- A robot's column turns ±185° on its base, more than one fixed stop allows. This slider is pushed along a bar by a cam on the column until it meets a crush ring, just past either end of that range.
- Datum: the bar's axis and the middle of its length.
- Bar: Ø32. Two dry bushes, each Ø36 outside and 30 long, run on it and are carried by this part.
- Crush rings: Ø48, bored 32.3, with faces 92 to either side.
- Cam: a plate from 26.3 to 39 above the axis. Its round tip, Ø48, is centred 246 from the column's axis, directly over the bar's middle when the column stands at 180°.
- A casting lies 40 below the axis.
- Crash load: 105 kN along the bar, from either side, while the ring crushes by up to 48.
- It stands in the open, in foundry dust, without grease.
- 1,200 a year.

The cam passes above the bar, so the part needs a collar that reaches up to it and a body that stays below. The Ø74 collar overlaps the cam by 37 - 26.3 = 10.7 mm and clears the casting by 3 mm. The Ø48 body clears the cam by 2.3 mm and matches the rings.

The length of 60 mm holds both bushes and leaves 62 mm of travel each way. With a 20 mm collar, the cam's tip is then 62 - 10 - 24 = 28 mm past the middle, which is 6.5° at 246 mm. The column meets the ring at 186.5°. In a crash the ring gives by up to 48 mm, so the tip can run on to 28 + 48 = 76 mm, which is 18°, and the column to 198°. The space round the robot must allow for that.

The push is off the axis, by 35 mm at most. Over 60 mm of bush the dog would jam only at a friction of 60 / (2 × 35), or about 0.85, far above that of dry bushes.

A round shape works at any angle on the bar and is simply turned. The end face bears 105,000 / 528 = 200 MPa, which tempered 42CrMo4 takes. It is blackened.

The part in CadQuery (millimetres):

```python
"""Stop dog."""

import cadquery as cq


def both(points):
    """A half outline and its mirror image about the first axis."""
    return [*points, *[(x, -y) for x, y in reversed(points)]]


LEAD = 1  # lead-in of seats and spigots
STOP_DOG = dict(d=48, long=60, collar=74, wide=20, edge=1)
DOG_BUSH = dict(d=36)


def dog_section():
    """Half of the dog, from its bore at one end to the middle of its collar."""
    r, edge = DOG_BUSH["d"] / 2, STOP_DOG["edge"]
    body, collar = STOP_DOG["d"] / 2, STOP_DOG["collar"] / 2
    end, side = STOP_DOG["long"] / 2, STOP_DOG["wide"] / 2
    return [
        (r, end - LEAD),
        (r + LEAD, end),
        (body - edge, end),
        (body, end - edge),
        (body, side + edge),
        (body + edge, side),
        (collar - edge, side),
        (collar, side - edge),
    ]


dog = (
    cq.Workplane("XZ")
    .polyline(both(dog_section()))
    .close()
    .revolve(360, (0, 0), (0, 1))
)

result = dog
```
